- Fixed axle for an idler gear inside the hollow cheek of an aluminium robot wrist. Three per robot, 900 a year.
- The gear turns on a sealed ball bearing, 17 x 35 x 10, pressed into it. Gear and bearing are already in the cheek when the axle goes in from outside.
- Positions outward from the boss face that the bearing's inner ring rests on: inner wall from −22 to 0, bearing 0 to 10, gear room to 14, outer wall 14 to 20 mm.
- Both walls can be bored to suit: the outer one up to 24 mm, the inner one up to 16 mm, so that the ring keeps its face.
- The inner ring must be held endways, without squeezing out the bearing's clearance.
- Radial load 550 N at peak.
- The cheek is full of grease, which mustn't leak out along the axle. The bearing must be replaceable.

The axle enters through the bearing, so it steps down inward: a 22 mm head, a 17 mm journal and a 15 mm tip.

Tip and head are 0.04 mm over their bores and are pressed into the two walls. The axle is thus held on both sides of the gear, and the head closes the hole against grease. The journal is 0.02 under size, so the inner ring slides on and keeps its clearance. The head's shoulder clamps the ring against the boss. The ring may be up to 0.12 mm narrower than its nominal 10 mm: the inner end of a 10 mm journal would then meet the boss first, and leave the ring loose by as much. The journal is therefore 9.7 ± 0.1 mm long, which keeps its end at least 0.08 mm off the boss even with the narrowest ring.

With supports 14 mm apart and 550 N at the bearing's middle, bending stays under 5 MPa. The bearing's bore sets the size, not the load, and plain C45 is ample.

To change the bearing the pin has to come out again, so the head has an M6 thread, 10 mm deep, for a puller. The pin is turned from bar in two chuckings and oiled.

The part in build123d (millimetres):

```python
"""Idler pin. z runs outward from the wrist's middle; the boss face that the bearing's inner ring rests on is at z = 87."""

import math
from types import SimpleNamespace as Sizes
from typing import NamedTuple
from build123d import *

SLIDING = 0.02
PRESS = 0.04
LEAD_IN = 0.5  # chamfer of seats, pilots and turned edges
DRILL_POINT = 140
TAP_DRILL = {3: 2.5, 4: 3.3, 5: 4.2, 6: 5, 8: 6.8, 10: 8.5, 12: 10.2}


def up(x, y, z):
    return Plane((x, y, z), (1, 0, 0), (0, 0, 1))


def corners(u, v):
    return [(u, v), (-u, v), (-u, -v), (u, -v)]


class Holes(NamedTuple):
    """Like holes. With thread, d is the thread's size and thread its depth; sink is a counterbore (across, deep)."""
    plane: Plane
    spots: list
    d: float
    depth: float
    thread: float = 0
    sink: tuple = ()
    cone: float = 0
    reamed: bool = False
    point: float = DRILL_POINT


class Seat(NamedTuple):
    """A round face, cleaned up to clear above the plane and leaving a pilot of island across, with bores (across, deep, is a fit) under it."""
    plane: Plane
    face: float
    bores: tuple = ()
    clear: float = 8
    island: float = 0


class Flat(NamedTuple):
    """A milled face; with corner, a pocket or slot whose corners have that radius."""
    plane: Plane
    length: float
    width: float
    clear: float = 8
    corner: float = 0


class Undercut(NamedTuple):
    """The wide part of a T-slot, so high above its floor; it runs out into a pocket at each end."""
    plane: Plane
    length: float
    width: float
    high: float


def revolved(points, plane=Plane.XY):
    """The solid that a half section (r, z) sweeps about the plane's normal."""
    points = [p for p, q in zip(points, points[1:] + points[:1]) if p != q]
    return plane.location * Solid.revolve(Face(Wire.make_polygon([(r, 0, z) for r, z in points])), 360, Axis.Z)


def hull(*discs):
    """The outline that a band takes round discs (u, v, r), given anticlockwise."""
    ways = [math.atan2(b[1] - a[1], b[0] - a[0]) - math.acos((a[2] - b[2]) / math.dist(a[:2], b[:2])) for a, b in zip(discs, discs[1:] + discs[:1])]
    on = lambda disc, t: (disc[0] + disc[2] * math.cos(t), disc[1] + disc[2] * math.sin(t), 0)
    edges = []
    for k, disc in enumerate(discs):
        t0, t1 = ways[k - 1], ways[k]
        edges += [Edge.make_three_point_arc(on(disc, t0), on(disc, t0 + (t1 - t0) % math.tau / 2), on(disc, t1)), Edge.make_line(on(disc, t1), on(discs[(k + 1) % len(discs)], t1))]
    return Wire(edges)


def oblong(length, width, r, u=0, v=0):
    return [(u + a, v + b, r) for a, b in corners(length / 2 - r, width / 2 - r)]


def prism(plane, discs, z0, z1):
    return Solid.extrude(Face(plane.offset(z0).location * hull(*discs)), plane.z_dir * (z1 - z0))


def removed(cut):
    """The solids that a feature takes away."""
    if isinstance(cut, Undercut):
        return removed(Flat(*cut))
    if isinstance(cut, Flat):
        length, width, r = cut.length, cut.width, cut.corner
        if not r:
            return [cut.plane.location * Solid.make_box(length, width, cut.clear, Plane((-length / 2, -width / 2, 0)))]
        return [prism(cut.plane, [(length / 2 - r, 0, r), (r - length / 2, 0, r)] if width == 2 * r else oblong(length, width, r), 0, cut.clear)]
    if isinstance(cut, Seat):
        if cut.island:
            return [revolved([(cut.island / 2, 0), (cut.face / 2, 0), (cut.face / 2, cut.clear), (cut.island / 2 - LEAD_IN, cut.clear), (cut.island / 2, cut.clear - LEAD_IN)], cut.plane)]
        points, z = [(0, cut.clear), (cut.face / 2, cut.clear), (cut.face / 2, 0)] if cut.face else [(0, 0)], 0
        for d, depth, fit in cut.bores:
            points += [(d / 2 + LEAD_IN, z), (d / 2, z - LEAD_IN), (d / 2, -depth)] if fit else [(d / 2, z), (d / 2, -depth)]
            z = -depth
        return [revolved(points + [(0, z)], cut.plane)]
    r, above = (TAP_DRILL[cut.d] if cut.thread else cut.d) / 2, 0.5
    points = [(0, above), (cut.d / 2, above)]
    if cut.sink:
        points = [(0, above), (cut.sink[0] / 2, above), (cut.sink[0] / 2, -cut.sink[1]), (cut.d / 2, -cut.sink[1])]
    if cut.cone:
        points = [(0, above), (cut.cone / 2 + above, above), (cut.d / 2, (cut.d - cut.cone) / 2)]
    if cut.thread:
        points += [(cut.d / 2, -cut.thread), (r, -cut.thread)]
    hole = revolved(points + [(r, -cut.depth), (0, -cut.depth - r / math.tan(math.radians(cut.point / 2)))])
    return [cut.plane.location * Pos(u, v) * hole for u, v in cut.spots]


def machine(cuts):
    """Takes the features out of the part that is being built, one by one in the order given, each pattern of holes at once."""
    for cut in cuts:
        add(removed(cut), mode=Mode.SUBTRACT)


def stepped(outside, inside=()):
    """Half section of a turned piece from its steps (across, from z, to z), with the outer corners broken. A step with two diameters is a cone."""
    ends = lambda steps: [(d / 2, z) for *ds, z0, z1 in steps for d, z in ((ds[0], z0), (ds[-1], z1))]
    points = ends(outside) + ends(inside or [(0, outside[0][-2], outside[-1][-1])])[::-1]
    points = [p for p, q in zip(points, points[1:] + points[:1]) if p != q]
    section = []
    for a, b, c in zip(points[-1:] + points, points, points[1:] + points[:1]):
        before, after = math.dist(a, b), math.dist(b, c)
        u, v = ((b[0] - a[0]) / before, (b[1] - a[1]) / before), ((c[0] - b[0]) / after, (c[1] - b[1]) / after)
        if b[0] and u[0] * v[1] - u[1] * v[0] > 0.9 and min(before, after) >= 3 * LEAD_IN:
            section += [(b[0] - u[0] * LEAD_IN, b[1] - u[1] * LEAD_IN), (b[0] + v[0] * LEAD_IN, b[1] + v[1] * LEAD_IN)]
        else:
            section.append(b)
    return section


def turn(section, plane=Plane.XY, rounds=0, sharp=(), mode=Mode.ADD):
    """Revolves a half section (r, z) about the plane's normal, into the part that is being built; its corners are rounded, but for those at the heights in sharp."""
    with BuildSketch() as half:
        add(Face(Wire.make_polygon([(r, z, 0) for r, z in section])))
        if rounds:
            fillet([v for v in half.vertices() if v.X > 0 and round(v.Y, 3) not in sharp], rounds)
    revolve((plane.location * Plane.XZ.location * half.sketch).faces(), Axis(plane.origin, plane.z_dir), mode=mode)


CHEEK_PLANE = 87
IDLER_PIN = Sizes(tip=15, head=22, low=73, top=106, boss=20, short=0.3)  # pressed in from outside; the journal ends so far short of the boss (±0.1) that the head clamps even a narrow ring
BEARINGS = {"6902": (15, 28, 7), "6003": (17, 35, 10), "6805": (25, 37, 7)}
IDLER_D, IDLER_OUTSIDE, IDLER_WIDE = BEARINGS["6003"]
IDLER_AXLE = stepped([(IDLER_PIN.tip + PRESS, IDLER_PIN.low, CHEEK_PLANE + IDLER_PIN.short), (IDLER_D - SLIDING, CHEEK_PLANE + IDLER_PIN.short, CHEEK_PLANE + IDLER_WIDE), (IDLER_PIN.head + PRESS, CHEEK_PLANE + IDLER_WIDE, IDLER_PIN.top)])
IDLER_AXLE_CUTS = [Holes(up(0, 0, IDLER_PIN.top), [(0, 0)], 6, 14, 10)]  # for a puller
section = IDLER_AXLE
cuts = IDLER_AXLE_CUTS

with BuildPart() as piece:
    turn(section)
    machine(cuts)

result = piece.part
```
